- Closes and centres one end of the piston tube of a small air slide in its end plate, and lets the air through.
- Datum: the floor of the plate's seat, 18 H7 and 7 mm deep. Air enters through the floor on the axis, by a hole of 5 mm at one end of the slide and 11 mm at the other.
- Tube: 16 mm bore, 17.6 mm outside, its end 3.35 mm from the datum. The mouth opens to 16.7 mm over the first millimetre.
- The piston's face normally stops 10.25 mm from the datum, and may overrun onto this part with 141 N.
- Up to 7 bar, with no leak to tube or plate. Pressure must not push the part lengthwise.
- It must hold the tube endwise without rattle, though lengths vary by about 0.1 mm.
- Clear air passage: 2.5 mm or more.
- 6,000 a year.

Two fits and two seals share one axis, so the part is turned from 6061 bar, with both fits cut in one chucking. A 17.95 mm collar centres it in the plate and a 15.95 mm spigot centres the tube.

The spigot's groove, 2 mm wide with a 13.6 mm root, squeezes a 1.5 mm O-ring by 20% against the bore. A 0.5 mm chamfer leads the spigot in.

The collar's back has a recess 16 mm across and 1.4 mm deep for a 2 mm O-ring. With the collar 0.15 mm off the seat's floor, the ring is squeezed to 1.55 mm, or 22%. It works as a spring: 0.1 mm of length error only moves the squeeze between about 17 and 27%. Because the recess equals the tube's bore, pressure acts on equal areas at front and back, and the part stays put.

The air hole is 4 mm. The length of 8.7 mm leaves 1.4 mm before the piston touches.

The model, in build123d:

```python
"""Tube insert. z = 0 is the collar's back, 0.15 mm off the floor of the plate's seat; z runs into the tube."""

from build123d import *

bore = 16
slip = 0.05
lead = 0.5
edge = 0.3
seat_d = 18
collar_l = 3.2
spigot_l = 5.5
insert_bore = 4
gland_w = 2
gland_deep = 1.2
gland_z = collar_l + spigot_l / 2
face_deep = 1.4
UP = (Align.CENTER, Align.CENTER, Align.MIN)


def step(d, z, length, mode=Mode.ADD):
    """A turned diameter from z upward."""
    with Locations((0, 0, z)):
        Cylinder(d / 2, length, align=UP, mode=mode)


def groove(root, z, width):
    """An outside groove from z upward."""
    add(Pos(0, 0, z) * make_ring(3 * root, root, width), mode=Mode.SUBTRACT)


def rims(part, d, *heights):
    """The circular edges of diameter d at these heights."""
    return [e for e in part.edges().filter_by(GeomType.CIRCLE)
            if abs(2 * e.radius - d) < 0.001 and any(abs(e.arc_center.Z - z) < 0.001 for z in heights)]


def make_ring(outside, inside, thick):
    with BuildPart() as p:
        Cylinder(outside / 2, thick, align=UP)
        Hole(inside / 2)
    return p.part


with BuildPart() as p:
    step(seat_d - slip, 0, collar_l)
    step(bore - slip, collar_l, spigot_l)
    chamfer(rims(p, seat_d - slip, 0), edge)
    chamfer(rims(p, bore - slip, collar_l + spigot_l), lead)
    groove(bore - 2 * gland_deep, gland_z - gland_w / 2, gland_w)
    step(bore, 0, face_deep, Mode.SUBTRACT)
    Hole(insert_bore / 2)

result = p.part
```
